- Closes the oval tub of an underwater motor block and carries its pump motor. 20,000 a year.
- Datum: centre of the tub's top face, z up, y to the rear.
- Tub: rim 154 x 129 mm outside, bore 148 x 123, 8.5 deep to a ledge. Pilots for 3.9 mm screws at x ±54, y ±55.
- Pump motor at (0, -20): flange 54 across, its top at z = 24. An M32 neck passes upward and takes a nut 47.6 across flats. The flange has a 4 mm hole 22 from the axis toward +x. The can below is 57 across. Peak torque 0.4 N m.
- Propeller shroud: three 3.5 mm screws, 40.2 from the pump axis at 90, 210 and 330 degrees, feet at z = 26.
- A 6 mm two-core lead enters here. Neither its pull nor water may get inside.
- Gearmotors below reach z = -20.
- 4 m of pool water: 600 N downward.

Water pushes the lid shut, so the seal need not depend on screw force. A stepped spigot holds a 3.5 mm O-ring in a radial gap of about 2.7, squeezed 23%; four screws then suffice.

I mould it in ABS. Sixteen stepped pockets core out the thick rim, which would otherwise sink. The deck is 3 thick, with seven ribs 6.5 deep below it to carry the 600 N to the rim.

The pump boss is 65 across with a 4.5 roof, recessed underneath for the neck's O-ring. A moulded peg enters the flange's hole and takes the torque: 0.4 / 0.022 = 18 N. Three cored posts carry the shroud.

Beside the boss, a deep pocket opens downward. The lead enters through a rounded mouth and an O-ring recess, and epoxy fills the pocket around its conductors. The pocket's ceiling stops a ferrule on the jacket, so a pull ends in the lid.

The part in FreeCAD (millimetres):

```python
"""Lid."""

import FreeCAD as App
import Part
from FreeCAD import Vector
from math import atan2, cos, degrees, radians, sin, sqrt, tan

DRAFT = 1  # degrees, walls
FINE_DRAFT = 0.6  # degrees, bores and seal lands
WALL = 3
RIM_A, RIM_B = 77, 64.5
EAR_X, EAR_Y, EAR_R = 54, 55, 5.3
EAR_ROOT = (44.5, 47)
EAR_POCKET = [(47.8, 50.4), (57.2, 42.6), (57.2, 52.6), (52.8, 50.8), (50, 54.6)]
EAR_HOLE = 4.3
LID_T, DECK = 7, 4.5
RIM_W, STEP_IN, DECK_IN = 2.5, 6, 9.5  # measured in from the edge
STEP_Z, POCKET_Z = 2.5, -1.5
RIM_RIBS, RIM_RIB_T = 16, 2
TAB_W, TAB_OUT, END_TAB_OUT, TAB_SLOT, TAB_SLOT_IN = 17, 1.6, 1.1, 1.2, 1.9
PILOT_IN, PILOT_Z = 3.35, -3.8
LAND_IN, LAND_Z = 5.7, -8.2
DECK_RIB_ANGLES, DECK_RIB_T, DECK_RIB_Z = (0, 60, 80, 100, 120, 150, 180), 2.2, -5  # under the deck
PUMP_Y = -20
BOSS_R, BOSS_TOP, BOSS_CEILING = 32.5, 28.5, 24
BOSS_BLEND, FOOT_BLEND = 2.5, 1.2  # into the deck: pump boss; posts and cable boss
POST_AT, POST_D, POST_TOP, POST_ANGLE = 40.2, 11.4, 26, 90
POST_PILOT, POST_PILOT_DEPTH, POST_CORE_D, POST_SLOT_W, POST_SLOT_AT = 2.8, 11, 6.5, 5.5, 3.1
CABLE_ANGLE, CABLE_OUT, CABLE_W, CABLE_R, CABLE_TOP = 27, 49, 32, 7, 19.5
CABLE_AT, CABLE_SIDE, SPARE_D, SPARE_DEPTH = 39.3, 5, 8.5, 0.8
CABLE_CEILING = 15
SKIRT_Z = -13
LEAD_GLAND_D = 8.3
LEAD_GLAND_DEPTH = 2.2
LEAD_D, LEAD_MOUTH_R = 6, 1
NOSE_GLAND_D = 38.6
NOSE_GLAND_DEPTH = 2
KEY_AT, KEY_D, KEY_H = 22, 4, 2.5
NOSE_THREAD = 32
PUMP_AXIS = (0, PUMP_Y)
EARS = [(sx * EAR_X, sy * EAR_Y) for sx in (1, -1) for sy in (1, -1)]
UP = Vector(0, 0, 1)


def rise(run, angle=DRAFT):
    return run * tan(radians(angle))


def polar(r, angle):
    return r * cos(radians(angle)), r * sin(radians(angle))


def spot(x, y, z=0, angle=0):
    """A placement at a point, turned about z."""
    return App.Placement(Vector(x, y, z), App.Rotation(UP, angle))


def put(shape, placement):
    return shape.transformed(placement.toMatrix())


def loft(sections):
    return Part.makeLoft(sections, True, True)


def pin(d, z0, z1, draft=FINE_DRAFT):
    """A boss or cored hole of diameter d at z0 that narrows toward z1."""
    ends = [d / 2, d / 2 - rise(abs(z1 - z0), draft)][:: 1 if z1 > z0 else -1]
    return Part.makeCone(*ends, abs(z1 - z0), Vector(0, 0, min(z0, z1)))


def outline(points, rounds=None):
    """A closed polygon; rounds gives the radius at the corners with those numbers."""
    corners = []
    for k, corner in enumerate(points):
        radius = (rounds or {}).get(k)
        if radius:
            back = (points[k - 1] - corner).normalize()
            onward = (points[(k + 1) % len(points)] - corner).normalize()
            half = back.getAngle(onward) / 2
            reach = radius / tan(half)
            middle = corner + (back + onward).normalize() * (radius / sin(half) - radius)
            corners.append((corner + back * reach, middle, corner + onward * reach))
        else:
            corners.append((corner, None, corner))
    edges = []
    for (start, middle, end), following in zip(corners, corners[1:] + corners[:1]):
        if middle is not None:
            edges.append(Part.Arc(start, middle, end).toShape())
        edges.append(Part.LineSegment(end, following[0]).toShape())
    return Part.Wire(edges)


def turned(points, rounds=None):
    """A profile of radii and heights, revolved about z."""
    profile = outline([Vector(r, 0, z) for r, z in points], rounds)
    return Part.Face(profile).revolve(Vector(0, 0, 0), UP, 360)


def block(x0, x1, half, z0, z1, draft):
    """A rectangular block that narrows toward z1."""
    sections = []
    for z, g in ((z0, 0), (z1, rise(abs(z1 - z0), draft))):
        sections.append(outline([Vector(x0 + g, g - half, z), Vector(x1 - g, g - half, z),
                                 Vector(x1 - g, half - g, z), Vector(x0 + g, half - g, z)]))
    return loft(sections)


def bar(start, way, length, half0, z0, half1, z1):
    """A rib along way, of half width half0 at z0 and half1 at z1."""
    side = UP.cross(way)
    section = outline([start + side * u + UP * z for u, z in ((-half0, z0), (half0, z0), (half1, z1), (-half1, z1))])
    return Part.Face(section).extrude(way * length)


def oval(inset, z):
    return Part.Wire([Part.Ellipse(Vector(0, 0, z), RIM_A - inset, RIM_B - inset).toShape()])


def oval_slab(inset, z0, z1, draft=DRAFT):
    """The rim's oval, set in by inset at z0 and narrowing toward z1."""
    return loft([oval(inset, z0), oval(inset + rise(abs(z1 - z0), draft), z1)])


def lobe(centre, r, first, last, z):
    """A round ear with straight flanks that run to two points inside its parent."""
    centre, first, last = [Vector(*point, z) for point in (centre, first, last)]

    def touch(point, side):
        way = point - centre
        length = way.Length
        way.normalize()
        along = way * (r * r / length)
        across = way.cross(Vector(0, 0, side)) * (r * sqrt(1 - (r / length) ** 2))
        return centre + along + across

    middle = (first + last) * 0.5
    if (first - centre).cross(last - centre).z > 0:
        first, last = last, first
    start, end = touch(first, -1), touch(last, 1)
    return Part.Wire([
        Part.Arc(start, centre + (centre - middle).normalize() * r, end).toShape(),
        Part.LineSegment(end, last).toShape(),
        Part.LineSegment(last, first).toShape(),
        Part.LineSegment(first, start).toShape(),
    ])


def rim_ears(z0, z1, grow):
    """The four screw ears, grown by so much at z0 and narrowing toward z1."""
    ears = []
    for x, y in EARS:
        sx, sy = x / EAR_X, y / EAR_Y
        ears.append(loft([lobe((x, y), EAR_R + g, (sx * (EAR_X + EAR_R + g), sy * 33), (sx * (EAR_ROOT[0] - g), sy * EAR_ROOT[1]), z)
                          for z, g in ((z0, grow), (z1, grow - rise(z1 - z0)))]))
    return ears


def ear_pockets(z, depth):
    points = [Vector(u, v, 0) for u, v in EAR_POCKET]
    sections = []
    for height, inset in ((z, 0), (z - depth, rise(depth, FINE_DRAFT))):
        corners = []
        for k, point in enumerate(points):
            before = (point - points[k - 1]).normalize()
            after = (points[(k + 1) % len(points)] - point).normalize()
            corners.append(point + UP.cross(before + after) * (inset / (1 + before.dot(after))) + UP * height)
        rounds = dict.fromkeys(range(len(points)), 0.7 - inset)
        rounds[3] = 0.7 + inset  # the corner that points inward
        sections.append(outline(corners, rounds))
    right = loft(sections)
    left = right.mirror(Vector(0, 0, 0), Vector(1, 0, 0))
    return [right, left] + [pocket.mirror(Vector(0, 0, 0), Vector(0, 1, 0)) for pocket in (right, left)]


def cable_plane(z):
    """About the pump axis, x toward the cable boss."""
    return spot(*PUMP_AXIS, z, CABLE_ANGLE)


def cable_outline(inset, z, clear_of=0):
    """The cable boss set in by inset; clear_of keeps it outside that radius about the pump."""
    plane = cable_plane(z)

    def at(x, y):
        return plane.multVec(Vector(x, y, 0))

    half, out = CABLE_W / 2 - inset, CABLE_OUT - inset
    # centre of the corner rounds
    cy = CABLE_W / 2 - CABLE_R
    cx = sqrt((CABLE_OUT - CABLE_R) ** 2 - cy ** 2)
    bearing = degrees(atan2(cy, cx))
    tip_x, tip_y = polar(out, bearing)
    mid_x, mid_y = polar(CABLE_R - inset, (bearing + 90) / 2)
    if clear_of:
        tail = sqrt(clear_of ** 2 - half ** 2)
        back = Part.Arc(at(tail, half), at(clear_of, 0), at(tail, -half))
    else:
        tail = CABLE_OUT / 2 - 2
        back = Part.LineSegment(at(tail, half), at(tail, -half))
    curves = [
        Part.Arc(at(tip_x, -tip_y), at(out, 0), at(tip_x, tip_y)),
        Part.Arc(at(tip_x, tip_y), at(cx + mid_x, cy + mid_y), at(cx, half)),
        Part.LineSegment(at(cx, half), at(tail, half)),
        back,
        Part.LineSegment(at(tail, -half), at(cx, -half)),
        Part.Arc(at(cx, -half), at(cx + mid_x, -cy - mid_y), at(tip_x, -tip_y)),
    ]
    return Part.Wire([curve.toShape() for curve in curves])


def potting_room(z):
    """The epoxy pocket under the cable boss, from z up to its ceiling."""
    top = CABLE_CEILING
    return loft([cable_outline(WALL - rise(top - h), h, BOSS_R - rise(top - h)) for h in (z, top)])


def rim_pockets():
    """Sixteen stepped pockets that core out the lid's spigot."""
    pockets = oval_slab(RIM_W, LID_T, STEP_Z).fuse(oval_slab(STEP_IN, STEP_Z, POCKET_Z))
    pockets = pockets.cut(oval_slab(DECK_IN - rise(LID_T - POCKET_Z), POCKET_Z, LID_T))
    half, lean = RIM_RIB_T / 2, rise(LID_T - POCKET_Z)
    ribs = []
    for k in range(RIM_RIBS):
        c, s = polar(1, 360 * k / RIM_RIBS)
        way = Vector(RIM_B * c, RIM_A * s, 0).normalize()
        middle = Vector((RIM_A - STEP_IN) * c, (RIM_B - STEP_IN) * s, 0)
        ribs.append(bar(middle - way * STEP_IN, way, 2 * STEP_IN, half + lean, POCKET_Z, half, LID_T))
    return pockets.cut(ribs)


TABS = [spot(0, 0, 0, 90 * k) * spot(out, 0) for k, out in enumerate(2 * [RIM_A + END_TAB_OUT, RIM_B + TAB_OUT])]
POSTS = [spot(*PUMP_AXIS, 0, POST_ANGLE + 120 * k) * spot(POST_AT, 0) for k in range(3)]


def deck_ribs():
    """A half skirt behind the pump boss, and ribs from it to the spigot."""
    under, root = DECK - WALL, DECK_RIB_T / 2
    tip = root - rise(under - DECK_RIB_Z)
    skirt = Part.makeCone(BOSS_R - rise(under - DECK_RIB_Z), BOSS_R, under - DECK_RIB_Z,
                          Vector(*PUMP_AXIS, DECK_RIB_Z), UP, 180)
    ribs = [bar(Vector(*PUMP_AXIS, 0), Vector(*polar(1, angle), 0), 2 * RIM_A, tip, DECK_RIB_Z, root, under)
            for angle in DECK_RIB_ANGLES]
    return skirt.fuse(ribs).common(oval_slab(DECK_IN + 1, DECK_RIB_Z, DECK))


def round_foot(r, blend):
    """The blend of a round boss into the deck."""
    return turned([(0, DECK - 1), (r + blend + 0.2, DECK - 1), (r + blend + 0.2, DECK), (r, DECK), (r - 0.3, DECK + 2 * blend), (0, DECK + 2 * blend)], {3: blend})


def deck_blends():
    blends = put(round_foot(BOSS_R + rise(BOSS_TOP - DECK), BOSS_BLEND), spot(*PUMP_AXIS))
    foot = round_foot(POST_D / 2 + rise(POST_TOP - DECK), FOOT_BLEND)
    blends = blends.fuse([put(foot, post) for post in POSTS])
    return blends.common(oval_slab(DECK_IN + 0.2, 0, BOSS_TOP))


def post_slot():
    """Cores out the neck between a post and the pump boss, from inside."""
    inner = BOSS_R - WALL - POST_AT - 1
    return block(inner, -POST_SLOT_AT, POST_SLOT_W / 2, SKIRT_Z, POST_TOP - WALL, FINE_DRAFT)


def gland(d, depth, hole, ceiling, top, mouth):
    """An O-ring's recess in the lid's ceiling, and the hole that runs on from it to a rounded mouth."""
    r, bore, roof = d / 2, hole / 2, ceiling + depth
    return turned([(0, ceiling), (r + 0.15, ceiling), (r, ceiling + 0.4), (r, roof), (bore, roof), (bore, top), (bore + mouth + 0.1, top), (bore + mouth + 0.1, top + 1), (0, top + 1)],
                  {3: 0.4, 5: mouth})


LEAD_ENTRY = cable_plane(0) * spot(CABLE_AT, CABLE_SIDE)


def make_cable_boss():
    under = DECK - WALL
    boss = loft([cable_outline(-rise(CABLE_TOP - z), z) for z in (under, CABLE_TOP)])
    boss = boss.makeFillet(1, [e for e in boss.Edges if abs(e.CenterOfMass.z - CABLE_TOP) < 1e-3])
    boss = boss.fuse(Part.Face(oval(DECK_IN + 1, under)).extrude(Vector(0, 0, WALL))).removeSplitter()
    # the foot of the boss, not the oval's own edge
    foot = [e for e in boss.Edges if abs(e.CenterOfMass.z - DECK) < 1e-3 and e.Length < 100]
    boss = boss.makeFillet(FOOT_BLEND, foot)
    return boss.fuse(loft([cable_outline(0.5 + rise(under - z), z) for z in (under, SKIRT_Z)]))


def make_lid():
    under = DECK - WALL
    tab = block(-WALL, 0, TAB_W / 2, 0, LID_T, DRAFT)
    lid = oval_slab(0, 0, LID_T)
    lid = lid.fuse(rim_ears(0, LID_T, 0) + [put(tab, place) for place in TABS])
    lid = lid.fuse(oval_slab(PILOT_IN, 0, PILOT_Z, FINE_DRAFT))
    lid = lid.fuse(oval_slab(LAND_IN, PILOT_Z, LAND_Z, FINE_DRAFT))
    lid = lid.cut(oval_slab(LAND_IN + WALL, LAND_Z, DECK_RIB_Z))
    lid = lid.cut(oval_slab(DECK_IN + RIM_W, DECK_RIB_Z, under))
    lid = lid.fuse(deck_ribs())
    lid = lid.cut(rim_pockets())
    lid = lid.cut(loft([oval(RIM_W - 0.3, LID_T), oval(DECK_IN + 0.5, DECK)]))  # the deck lies below the rim
    slot = Part.makeBox(TAB_SLOT, TAB_W - 3, 4, Vector(-TAB_SLOT_IN - TAB_SLOT / 2, -(TAB_W - 3) / 2, LID_T - 2))
    lid = lid.cut([put(slot, place) for place in TABS])

    boss = turned([(0, under), (BOSS_R + rise(BOSS_TOP - under), under), (BOSS_R, BOSS_TOP), (0, BOSS_TOP)], {2: 1.2})
    lid = lid.fuse(put(boss, spot(*PUMP_AXIS)))
    lid = lid.fuse(make_cable_boss())
    top_r = POST_D / 2
    foot_r = top_r + rise(POST_TOP - under)
    stem = loft([lobe((0, 0), r, (-9.5 * r / foot_r, -4.6 * r / foot_r), (-9.5 * r / foot_r, 4.6 * r / foot_r), z)
                 for r, z in ((foot_r, under), (top_r, POST_TOP))])
    lid = lid.fuse([put(stem, post) for post in POSTS])
    lid = lid.fuse(deck_blends()).removeSplitter()

    pilot = pin(POST_PILOT + 0.1, POST_TOP, POST_TOP - POST_PILOT_DEPTH)
    core = pin(POST_CORE_D, under, POST_TOP - POST_PILOT_DEPTH - 2.5)
    lid = lid.cut([put(pilot, post) for post in POSTS])
    lid = lid.cut([put(core, post * spot(-0.5, 0)) for post in POSTS])
    lid = lid.cut([put(post_slot(), post) for post in POSTS])

    bore = pin(2 * (BOSS_R - WALL + rise(BOSS_CEILING - SKIRT_Z)), SKIRT_Z, BOSS_CEILING, DRAFT)
    lid = lid.cut(put(bore, spot(*PUMP_AXIS)))
    nose = gland(NOSE_GLAND_D, NOSE_GLAND_DEPTH, NOSE_THREAD + 0.4, BOSS_CEILING, BOSS_TOP, 0.3)
    lid = lid.cut(put(nose, spot(*PUMP_AXIS)))
    key = pin(KEY_D - 0.2, BOSS_CEILING, BOSS_CEILING - KEY_H, 3)
    lid = lid.fuse(put(key, spot(*PUMP_AXIS) * spot(KEY_AT, 0)))

    lid = lid.cut(potting_room(SKIRT_Z))
    lead = gland(LEAD_GLAND_D, LEAD_GLAND_DEPTH, LEAD_D + 0.2, CABLE_CEILING, CABLE_TOP, LEAD_MOUTH_R)
    lid = lid.cut(put(lead, LEAD_ENTRY))
    lid = lid.cut(put(pin(SPARE_D, 0, -SPARE_DEPTH, 30), cable_plane(CABLE_TOP) * spot(CABLE_AT, -CABLE_SIDE)))
    lid = lid.cut([put(pin(EAR_HOLE + 0.15, LID_T, 0), spot(*ear)) for ear in EARS])
    lid = lid.cut(ear_pockets(LID_T, LID_T - STEP_Z))
    return lid.removeSplitter()


result = make_lid()
Part.show(result)
```
